- Widens the stance of a tall 107 kg robot and keeps its weight low. One each side, mirrored; 300 a year in all.
- Datum: middle of the drive axle, x outward, y rearward, mm.
- The chassis plate lies on top, its underside 28 above the floor, with 9 mm holes at (96, -122), (150, -182), (140, 175), (200, 128). Other screws stand out under it and need room, with heads up to 14 wide: (71, -97), (71, -47), (50, 210), (125, -70), (163, -139), (163, -111), (163, 58), (213, ±98), (154, 113), (172, 140), (166, 174).
- Castor bridges take M8 screws at (270, -125) and (462, -125), (314, 228) and (166, 352), and (96, -182). Their castors swivel in 144 circles at (366, -125), (240, 290) and (0, -182).
- A tail plate has M6 threads at (95, 290) and (95, 430). Cover posts, M5: (235, -178), (450, 30), (146, 388), (325, 325).
- The drive wheel passes through at x 187 to 229, y ±75.
- Covers end at x 514, y -210 beside the round base (radius 261), and y 472 behind.
- A safety edge, 8 high and 6 thick, is glued round the outer rim. Its 3 mm lead comes in at (97, -241).
- Worst load: half the robot, 525 N, on the front castor. Floor clearance at least 15.

The part needs stiffness and low weight in the same place, so I make it a solid 8 mm steel plate, laser-cut, of about 11 kg. A folded frame would be lighter, which is the wrong direction here.

The plate is flat and its threads go right through, so turning it over gives the other hand. One drawing covers all 300.

A window 140 x 268 mm lets the drive wheel through. It leaves a 51 mm strip in front. If that strip alone carried the castor, the stress at the (150, -182) thread would be 525 N x 216 mm / 459 mm³ = 247 MPa. That is above the yield of S235, so I choose S355.

The castors swivel in 144 mm holes. At 8 mm, M8 threads engage over one diameter. The outline stays 1 mm inside the covers.

The model, in CadQuery:

```python
"""Outrigger. Frame and ballast in one; turned over, it serves the other side."""

import math
import cadquery as cq

SIDES = (1, -1)  # the robot faces -y, so its left is +x
CLEAR = {3: 3.4, 4: 4.5, 5: 5.5, 6: 6.6, 8: 9}  # ISO 273 medium


def polar(radius, degrees, centre=(0, 0)):
    return centre[0] + radius * math.cos(math.radians(degrees)), centre[1] + radius * math.sin(math.radians(degrees))


def grid(dx, dy, centre=(0, 0)):
    return [(centre[0] + i * dx / 2, centre[1] + j * dy / 2) for i in SIDES for j in SIDES]


def both_sides(spots):
    return [(side * x, y) for side in SIDES for x, y in spots]


SEAM = 1
BASE_R = 261
POD_FRONT = -210
POD_CORNER = 18
POD_SIDE_R, POD_SIDE_X, POD_BACK_R, POD_BACK_Y = 430, 84, 535, -63
KNOB_AT = (325, 325)
POD_SCREWS = [(235, -178), (450, 30), (146, 388)]
OUTRIGGER_T, OUTRIGGER_X, OUTRIGGER_BAY = 8, 80, (-196, 255)  # the two meet before and behind the bay
OUTRIGGER_WINDOW, OUTRIGGER_EYE = ((112, -158), (252, 110)), ((355, 95), 140)
OUTRIGGER_BOLTS = [(96, -122), (150, -182), (140, 175), (200, 128)]
TAIL_BOLTS = grid(190, 140, (0, 360))
EDGE_LEAD_ANGLE = -68
CASTORS, NOSE_CASTOR = [(366, -125, 0), (240, 290, -40)], (0, -182, 0)  # x, y and the turn of its bridge
CASTOR_ROOM = 144
BRIDGE_BOLT = 96
DECK_POSTS = both_sides([(125, -70), (172, 140)])
BACK_RING_POSTS = both_sides([(166, 174)])
BATTERY_Y = 113
STRAP_BOLT = 154
STRAP_BOLTS = both_sides([(STRAP_BOLT, BATTERY_Y)])


def bridge_bolts(x, y, turn):
    return [polar(BRIDGE_BOLT, turn, (x, y)), polar(BRIDGE_BOLT, turn + 180, (x, y))]


BRIDGE_BOLTS = [spot for castor in (*CASTORS, NOSE_CASTOR) for spot in bridge_bolts(*castor) if spot[0] > 0]


def footprint(inset):
    """The left half of side covers and round base together, as a plate."""
    base, side, back, front = BASE_R - inset, POD_SIDE_R - inset, POD_BACK_R - inset, POD_FRONT + inset
    seam = SEAM / 2
    notch = (math.sqrt(base**2 - front**2), front)
    corner = (POD_SIDE_X + math.sqrt(side**2 - front**2), front)
    blend = polar(side, math.degrees(math.atan2(-POD_BACK_Y, POD_SIDE_X)), (POD_SIDE_X, 0))
    return (
        cq.Workplane("XY")
        .moveTo(seam, -math.sqrt(base**2 - seam**2))
        .threePointArc(polar(base, -75), notch)
        .lineTo(*corner)
        .threePointArc((POD_SIDE_X + side, 0), blend)
        .threePointArc(polar(back, 60, (0, POD_BACK_Y)), (seam, POD_BACK_Y + math.sqrt(back**2 - seam**2)))
        .close()
        .extrude(OUTRIGGER_T)
        .edges("|Z").edges(cq.NearestToPointSelector((*corner, OUTRIGGER_T / 2)))
        .fillet(POD_CORNER - inset)
        .edges("|Z").edges(cq.NearestToPointSelector((*notch, OUTRIGGER_T / 2)))
        .fillet(20 + inset)
    )


def window(low, high, r):
    """A rounded rectangle between two corners, as thick as the plate."""
    return (
        cq.Workplane("XY", origin=(*low, 0))
        .box(high[0] - low[0], high[1] - low[1], OUTRIGGER_T, centered=False)
        .edges("|Z").fillet(r)
    )


def rounds(spots, d):
    """Round openings, as thick as the plate."""
    return cq.Workplane("XY").pushPoints(spots).circle(d / 2).extrude(OUTRIGGER_T)


outrigger = (
    footprint(1)
    .cut(window((-OUTRIGGER_X, OUTRIGGER_BAY[0]), (OUTRIGGER_X, OUTRIGGER_BAY[1]), 8))
    .cut(window(*OUTRIGGER_WINDOW, 10))
    .cut(rounds([OUTRIGGER_EYE[0]], OUTRIGGER_EYE[1]))
    .cut(rounds([castor[:2] for castor in (*CASTORS, NOSE_CASTOR)], CASTOR_ROOM))
    # room for the chassis' screws
    .cut(rounds([DECK_POSTS[1], STRAP_BOLTS[0], BACK_RING_POSTS[0]], 18))
)

# way for the safety edge's lead
lead_way = (
    cq.Workplane("XY")
    .center(*polar(BASE_R, EDGE_LEAD_ANGLE))
    .slot2D(44, 10, EDGE_LEAD_ANGLE)
    .extrude(OUTRIGGER_T)
)

outrigger = (
    outrigger.cut(lead_way)
    .cut(rounds(OUTRIGGER_BOLTS + BRIDGE_BOLTS, 8))
    .cut(rounds([*POD_SCREWS, KNOB_AT], CLEAR[5]))
    .cut(rounds(TAIL_BOLTS[:2], CLEAR[6]))
)

result = outrigger
```
